Belts and chains on a panel line are tensioned by M10 jack bolts. Each bolt needs a fixed thread to push from, and one part should serve both places below.

- On belt frames it is welded under a steel bar 9.5 mm thick. The bolt runs along the bar, 12.7 mm below its underside and 4.8 mm outside its outer face.
- On chain frames it is welded to a flat plate. The bolt runs parallel to the plate, 12.7 mm from it.
- The bolt is 60 mm long and carries a lock nut. At least 28 mm of it must stay free for adjustment.
- Push: up to 2 kN.
- Yearly need: 36.

Both places put the bolt 12.7 mm from the welded face. A square bar of 25.4 mm with its thread in the middle therefore fits either one, whichever side is welded.

It is S235, sawn to 20 mm, then drilled and tapped M10 right through in a jig. The thread is twice the bolt's diameter long. The lug and an 8.4 mm nut leave 31.6 mm of the bolt free.

The belt frame is the harder seat, because the lug overlaps the bar by only 8 mm. There 2 kN × 12.7 mm / (8 × 20² / 6) gives 48 MPa of bending in the joint, and the bolt's sideways offset adds some twist.

The model, in build123d:

```python
"""Take-up lug."""

import math
from build123d import *

def flat(w, h):
    return {"type": "rect", "w": w, "h": h}


CENTRE, THROUGH = [(0, 0)], (-6000, 6000)
TAKE_UP_LUG = (245, 265)
NORMAL = {"X": (1, 0, 0), "Y": (0, 1, 0), "Z": (0, 0, 1)}


def point(axis, uv, level):
    """Across X a sketch reads (y, z), across Y (x, z), across Z (x, y)."""
    u, v = uv
    return {"X": (level, u, v), "Y": (u, level, v), "Z": (u, v, level)}[axis]


def outline(*corners):
    """A polygon; a corner's third number is its radius."""
    with BuildSketch() as sketch:
        Polygon(*[c[:2] for c in corners], align=None)
        for x, y, radius in (c for c in corners if len(c) == 3):
            fillet(sketch.vertices().sort_by_distance((x, y, 0))[0], radius)
    return sketch.sketch


def circles(d, centres=CENTRE):
    with BuildSketch() as sketch:
        with Locations(*centres):
            Circle(d / 2)
    return sketch.sketch


def profile(section):
    """The section of a stock bar."""
    kind, wall = section["type"], section.get("wall", 0)
    w, h = section.get("w", 0), section.get("h", 0)
    with BuildSketch() as sketch:
        if kind == "rect":
            Rectangle(w, h)
        elif kind == "box":
            RectangleRounded(w, h, section["r"])
            RectangleRounded(w - 2 * wall, h - 2 * wall, section["r"] - wall, mode=Mode.SUBTRACT)
        elif kind == "hex":
            RegularPolygon(section["af"] / 2, 6, major_radius=False)
        elif kind == "angle":
            Polygon((0, 0), (w, 0), (w, wall), (wall, wall), (wall, h), (0, h), align=None)
        elif kind == "channel":
            Rectangle(w, h, align=(Align.CENTER, Align.MIN))
            with Locations((0, wall)):
                Rectangle(w - 2 * wall, h, align=(Align.CENTER, Align.MIN), mode=Mode.SUBTRACT)
        else:
            Circle(section["d"] / 2)
            if wall:
                Circle(section["d"] / 2 - wall, mode=Mode.SUBTRACT)
    return sketch.sketch


def prism(axis, sketch, span, mode=Mode.ADD):
    plane = {"X": Plane.YZ, "Y": Plane.XZ, "Z": Plane.XY}[axis]
    low, high = sorted(span)
    extrude(Pos(point(axis, (0, 0), low)) * plane.location * sketch, amount=high - low, dir=NORMAL[axis], mode=mode)


def pocket(axis, sketch, span=THROUGH):
    prism(axis, sketch, span, Mode.SUBTRACT)


def holes(axis, d, centres=CENTRE, span=THROUGH):
    pocket(axis, circles(d, centres), span)


def stock(section, length, mitres=(0, 0)):
    """A sawn length along X, from 0. A mitre moves its end by tan(mitre) times y."""
    prism("X", profile(section), (-200, length + 200) if any(mitres) else (0, length))
    if any(mitres):
        start, end = (150 * math.tan(math.radians(m)) for m in mitres)
        prism("Z", outline((-start, -150), (length - end, -150), (length + end, 150), (start, 150)), THROUGH, Mode.INTERSECT)


with BuildPart() as part:
    length = TAKE_UP_LUG[1] - TAKE_UP_LUG[0]
    stock(flat(25.4, 25.4), length)
    holes("X", 10, CENTRE, (0, length))  # tapped

result = part.part
```
